An axle bearing sits 2.5 mm under the circuit board of a small car. Fill that gap and carry the bearing's direction through to the board, so that a beginner can't fit it twisted.

Zero is the bearing's top face, which is 4.6 mm across. Two keys stand on it, 1.1 mm wide, 3.8 mm over both and 1.2 mm high, with a 2.4 mm way between them. The board's underside is at 2.5 mm. It is 1.6 mm thick and has a 2.25 mm hole crossed by a keyway 1.2 x 3.9 mm, in line with the keys below. One 2.2 mm screw clamps the stack from above. The nearest board edge is 3 mm from the screw's axis.

Loads are the screw's clamping and about 8 N from the bearing. Per year: 400,000.

The piece passes direction from one face to the other, so it is a key joint at both ends. Below, a keyway of 1.2 x 3.9 mm and 1.3 mm depth takes the bearing's keys. The extra 0.1 mm of depth makes the faces meet before the keys touch bottom. Above, two keys of 1.1 mm width, 3.8 mm over both, stand 1.2 mm high and stay inside the 1.6 mm board. Their tips are chamfered 0.3 mm to find the slot.

The body is 2.5 mm high and 5 mm across. It covers the bearing's 4.6 mm face and stays 0.5 mm inside the board's edge. The 2.4 mm bore clears the screw, so the keys place the spacer, while the screw's fit in the board places the bearing.

Acetal moulds these small keys well and is stiff enough under the clamp. The mould parts at the lower face, with an edge gate there.

The model, in OpenSCAD:

```openscad
// Spacer. Stands between sleeve and board: a keyway below for the sleeve's keys, and keys of its own above.

$fn = 96;

LEAD_IN = 0.3;
SPACER_D = 5;
SPACER_L = 2.5;
SPACER_BORE = 2.4;  // clears the 2.2 screw
// keys pilot and clock sleeve on spacer, and spacer on board
KEY_W = 1.1;
KEY_SPAN = 3.8;
KEY_H = 1.2;
KEY_R = 0.45;
KEY_PLAY = 0.1;
eps = 0.01;

// The two keys either side of a sleeve screw, along the axle, in one block; with play, their keyway.
module keys(h, play = 0, lead_in = 0) {
    r = KEY_R + play / 2;
    hull()
        for (x = [-1, 1], y = [-1, 1])
            translate([x * ((KEY_W + play) / 2 - r), y * ((KEY_SPAN + play) / 2 - r), 0]) {
                cylinder(h = h - lead_in, r = r);
                cylinder(h = h, r = r - lead_in);
            }
}

difference() {
    union() {
        cylinder(h = SPACER_L, d = SPACER_D);
        translate([0, 0, SPACER_L - eps])
            keys(KEY_H + eps, lead_in = LEAD_IN);
    }
    // the screw's way, through the spacer and between its keys
    translate([0, 0, -eps])
        cylinder(h = SPACER_L + KEY_H + 2 * eps, d = SPACER_BORE);
    // keyway
    translate([0, 0, -eps])
        keys(KEY_H + KEY_PLAY + eps, play = KEY_PLAY);
}
```
